The motor controller of a quadcopter loses up to 26 W in steady running, in air at 45 °C, and much of that leaves through the underside of its board. This part takes it from there into the air stream.

Datum: centre of the board, on the upper face of the metal deck below; x along the craft, mm. The board's underside is 5.1 above the deck. Its transistors hang 1 mm down from it and need at least 0.5 mm of poured silicone filler (3.5 W/mK) over them, which also insulates and, as it cures, glues this part to the board. Four round spacers, 6 in diameter, stand at (±15.25, ±15.25). Rows of solder holes begin at y = ±20.2 and must stay clear. The propellers blow air in from both sides, along y. 20,000 a year.

Height is the scarce thing. Of the 5.1 mm, 1.5 mm goes to the filler, which leaves 0.5 mm over the transistors. The sink gets the other 3.6 mm.

A flat slab would lie on the deck and show the air only its edges. So the sink stands on nine fins, 1 mm thick and 1.2 mm high. Between them are eight channels about 1.9 mm wide, running along y and open at both ends to the propellers' air. The 2.4 mm base above spreads the heat from the transistors to all the fins.

The section is the same all along, so it is extruded in aluminium 6063-T6, sawn to 38 mm and anodised. That length ends 1.2 mm short of the solder holes. The 24 mm width passes between the spacers with 0.25 mm on each side.

The part in FreeCAD (millimetres):

```python
"""Heat sink."""

import math

import FreeCAD as App
import Part
from FreeCAD import Vector

SINK_L, SINK_W, SINK_H, SINK_BASE, SINK_FINS, SINK_FIN, SINK_R = 24, 38, 3.6, 2.4, 9, 1, 0.4  # under the motor controller


def outline(corners, y):
    """A polygon of square corners (x, z, radius), as a face at y."""
    points = [Vector(x, y, z) for x, z, r in corners]
    arcs = []
    for i, (x, z, r) in enumerate(corners):
        p = points[i]
        a = (points[i - 1] - p).normalize()
        b = (points[(i + 1) % len(points)] - p).normalize()
        middle = p + (a + b) * (r * (1 - math.sqrt(0.5)))
        arcs.append(Part.Arc(p + a * r, middle, p + b * r).toShape())
    edges = []
    for i, arc in enumerate(arcs):
        start = arcs[i - 1].valueAt(arcs[i - 1].LastParameter)
        end = arc.valueAt(arc.FirstParameter)
        edges += [Part.LineSegment(start, end).toShape(), arc]
    return Part.Face(Part.Wire(edges))


def sink_section():
    """Corners (x, z, radius) of the profile: the base lies under the filler, and the fins stand on the deck."""
    pitch, root, corners = (SINK_L - SINK_FIN) / (SINK_FINS - 1), SINK_H - SINK_BASE, []
    for k in range(SINK_FINS):
        x = k * pitch - SINK_L / 2
        corners += [(x, root), (x, 0), (x + SINK_FIN, 0), (x + SINK_FIN, root)]
    return [(x, z, SINK_R) for x, z in (*corners[1:-1], (SINK_L / 2, SINK_H), (-SINK_L / 2, SINK_H))]


sink = outline(sink_section(), -SINK_W / 2).extrude(Vector(0, SINK_W, 0))

result = sink
Part.show(result)
```
